When its coil is live, this magnet body draws in an armature and frees a spring-applied motor brake. Datum: mounting face on the motor axis, z towards the armature; all holes at radius 25.

- Mount: 16 mm centring hole; M4 screws at 90°, 210°, 330°; 3 mm dowel at 270°, standing 5 mm out.
- Shaft through the middle: 7.8 mm.
- Coil: 41.8 outside, 24.2 inside, 15 long; its 5.6 mm square lead nose leaves at 247.5°, z 8.
- Armature: 58 mm ring at z 20.3 when braking, 0.3 mm travel.
- Springs at 60°, 180°, 300°: 4.5 mm across, 12.3 mm long when braking, 29 N together when drawn in.
- Posts at 30°, 150°, 270°: shoulders at z 20, spigots 4.9 × 2.5, M3 screws to z 12.2.
- The armature must let go promptly.
- 3,000 yearly.

The body has to carry magnetic flux and take many holes, so I turn it from low-carbon free-cutting bar, mill the rest and zinc-plate it.

It is 58 mm across, like the armature, and 20 mm long. A groove from 24 to 42 mm, 16 mm deep, takes the coil and leaves an 8 mm outer pole. That pole holds all the spring pockets, post seats and screw holes. The pockets are 5 mm wide and 12 mm deep, with 1.5 mm of steel on either side.

The inner pole stands 0.3 mm back. That gap stays open when the armature is drawn in, so little pull remains once the current stops. I estimate 2 N against 29 N of springs, to be tested.

The lead nose slides down an open slot, 6 mm wide, so no wire crosses a steel edge. A 15.96 mm pilot centres the body, and the 10 mm bore clears the shaft by 1.1 mm.

The model, in FreeCAD:

```python
"""Brake magnet."""

import FreeCAD as App
import Part
from FreeCAD import Vector
from math import cos, radians, sin


def polar(radius, angle):
    return Vector(radius * cos(radians(angle)), radius * sin(radians(angle)), 0)


LEAD_IN = 0.3
PILOT_PLAY = 0.04
THREADS = {3: (0.5, 2.5), 4: (0.7, 3.3), 5: (0.8, 4.2), 8: (1.25, 6.8), 10: (1.5, 8.5)}  # pitch, tap drill
DOWEL_L = 10
DOWEL_HOLE = DOWEL_L / 2 + 1
BRAKE_AT = 181
LEAD_ANGLE = 247.5
BRAKE_LEAD_AT = 189
BRAKE_D, MAGNET_L, MAGNET_BORE, MAGNET_PILOT_D, MAGNET_PILOT_H = 58, 20, 10, 16, 1.5
POLE_RELIEF = 0.3  # the inner pole stands back from the outer: this gap stays open when the armature is drawn in
COIL_ID = 24
COIL_OD = 42
COIL_GROOVE_L = 16
LEAD_SLOT = 6
POST_R = 25
POST_SEAT_D = 5
POST_SEAT_L = 3
POST_THREAD_L = 6.5
POST_ANGLES, MOUNT_ANGLES, MOUNT_HOLE = (30, 150, 270), (90, 210, 330), 4.5
POSTS, MOUNTS = [polar(POST_R, a) for a in POST_ANGLES], [polar(POST_R, a) for a in MOUNT_ANGLES]
SPRINGS = [polar(POST_R, a + 30) for a in POST_ANGLES]
BRAKE_DOWEL, BRAKE_DOWEL_HOLE = POSTS[2], 3.1  # lets the body go on only one way round, with the coil's leads at 247.5 degrees
SPRING_POCKET_D = 5
SPRING_POCKET_L = 12


def turned(outline):
    """A solid turned piece from its (diameter, z) outline, in rising z."""
    points = [Vector(d / 2, 0, z) for d, z in [(0, outline[0][1])] + outline + [(0, outline[-1][1])]]
    face = Part.Face(Part.makePolygon(points + points[:1]))
    return face.revolve(Vector(0, 0, 0), Vector(0, 0, 1), 360)


def drill_depth(d, thread):
    return thread + 2 * THREADS[d][0]


def drilled(d, depth):
    """A blind hole with its drill point and chamfered mouth, down from z = 0."""
    return turned([(0.02, -depth - 0.18 * d), (d, -depth), (d, -LEAD_IN), (d + 2 * LEAD_IN, 0)])


def tapped(d, thread):
    """A tapped hole with its deeper tap drill, down from z = 0."""
    drill, depth = THREADS[d][1], drill_depth(d, thread)
    return turned([
        (0.02, -depth - 0.18 * drill),
        (drill, -depth),
        (drill, -thread),
        (d, -thread),
        (d, -LEAD_IN),
        (d + 2 * LEAD_IN, 0),
    ])


def bored(d, depth, chamfer=LEAD_IN):
    """A flat-bottomed seat with its lead-in, down from z = 0."""
    return turned([(d, -depth), (d, -chamfer), (d + 2 * chamfer, 0)])


pilot_d = MAGNET_PILOT_D - PILOT_PLAY
magnet = turned([
    (pilot_d - 2 * LEAD_IN, -MAGNET_PILOT_H),
    (pilot_d, -MAGNET_PILOT_H + LEAD_IN),
    (pilot_d, 0),
    (BRAKE_D - 2 * LEAD_IN, 0),
    (BRAKE_D, LEAD_IN),
    (BRAKE_D, MAGNET_L - LEAD_IN),
    (BRAKE_D - 2 * LEAD_IN, MAGNET_L),
])
magnet = magnet.cut(Part.makeCylinder(MAGNET_BORE / 2, MAGNET_L + MAGNET_PILOT_H + 2, Vector(0, 0, -MAGNET_PILOT_H - 1)))

groove_at = Vector(0, 0, MAGNET_L - COIL_GROOVE_L)
groove = Part.makeCylinder(COIL_OD / 2, COIL_GROOVE_L, groove_at)
groove = groove.cut(Part.makeCylinder(COIL_ID / 2, COIL_GROOVE_L, groove_at))
magnet = magnet.cut(groove)
magnet = magnet.cut(Part.makeCylinder(COIL_ID / 2 + 1, POLE_RELIEF, Vector(0, 0, MAGNET_L - POLE_RELIEF)))

# the coil's leads go down this slot
slot_l = BRAKE_D - COIL_OD
slot_z = BRAKE_LEAD_AT - LEAD_SLOT / 2 - BRAKE_AT
slot = Part.makeBox(slot_l, LEAD_SLOT, MAGNET_L - slot_z, Vector(POST_R - slot_l / 2, -LEAD_SLOT / 2, slot_z))
slot.rotate(Vector(0, 0, 0), Vector(0, 0, 1), LEAD_ANGLE)
magnet = magnet.cut(slot)

for p in SPRINGS:
    magnet = magnet.cut(Part.makeCylinder(SPRING_POCKET_D / 2, SPRING_POCKET_L, p + Vector(0, 0, MAGNET_L - SPRING_POCKET_L)))
for p in POSTS:
    seat = bored(POST_SEAT_D, POST_SEAT_L)
    seat.translate(p + Vector(0, 0, MAGNET_L))
    magnet = magnet.cut(seat)
    hole = tapped(3, POST_THREAD_L)
    hole.translate(p + Vector(0, 0, MAGNET_L - POST_SEAT_L))
    magnet = magnet.cut(hole)
for p in MOUNTS:
    magnet = magnet.cut(Part.makeCylinder(MOUNT_HOLE / 2, MAGNET_L + 2, p + Vector(0, 0, -1)))

# the dowel hole goes in from the front face
dowel = drilled(BRAKE_DOWEL_HOLE, DOWEL_HOLE)
dowel.rotate(Vector(0, 0, 0), Vector(1, 0, 0), 180)
dowel.translate(BRAKE_DOWEL)
magnet = magnet.cut(dowel)

result = magnet.removeSplitter()
Part.show(result)
```
